An aluminium lid 3 mm thick and 91 mm across closes the electronics space of a servo motor, and the joint must keep out coolant jets to IP65 at about 110 °C. The rim under it has a 79.4 mm opening, and four M3 screws at radius 45 mm, equally spaced, pass through ears of 4 mm radius; midway between screws the lid can bow up by about 0.2 mm. Plan for 2,000 a year, and for the lid coming off at service.

Rubber that seals at the screws but not between them is the risk here, since the screws stand 64 mm apart. A 1 mm sheet squeezed by a fifth gives only 0.2 mm, and the lid's bow would use all of it.

I take 2 mm sheet squeezed to 1.6 mm. Midway, 0.2 mm of squeeze is left, still 10%.

FKM stands the temperature and the coolant. The outline follows the lid with its four ears, and the bore is 80 mm, just outside the opening, so no rubber hangs inside. That gives a land 5.5 mm wide, with 3.3 mm of it inside each screw hole, so the screws stay outside the seal. A steel-rule die cuts the whole shape in one stroke.

The part in build123d (millimetres):

```python
"""Lid gasket."""

import math
from build123d import *

CLEAR = {3: 3.4, 4: 4.5, 5: 5.5, 6: 6.6, 8: 9}
DIAGONALS = (45, 135, 225, 315)
COVER_L = 68
COVER_BORE = 83
LID_D = 91
LID_SCREW_R = 45
LID_EAR = 4
LID_GASKET = 2
CORE_DRAFT = 1.5


def polar(r, angle):
    return r * math.cos(math.radians(angle)), r * math.sin(math.radians(angle))


def circle_of(r, angles=DIAGONALS):
    return [polar(r, a) for a in angles]


def lean(height, draft):
    return height * math.tan(math.radians(draft))


COVER_MOUTH = COVER_BORE - 2 * lean(COVER_L, CORE_DRAFT)
thickness = LID_GASKET
bore = math.ceil(COVER_MOUTH)

with BuildPart() as lid:
    with BuildSketch() as plan:
        Circle(LID_D / 2)
        with Locations(*circle_of(LID_SCREW_R)):
            Circle(LID_EAR)
        fillet([v for v in plan.vertices() if abs(math.hypot(v.X, v.Y) - LID_D / 2) < 0.01 and abs(v.Y) > 1], 2)
        with Locations(*circle_of(LID_SCREW_R)):
            Circle(CLEAR[3] / 2, mode=Mode.SUBTRACT)
        if bore:
            Circle(bore / 2, mode=Mode.SUBTRACT)
    extrude(amount=thickness)

result = lid.part
```
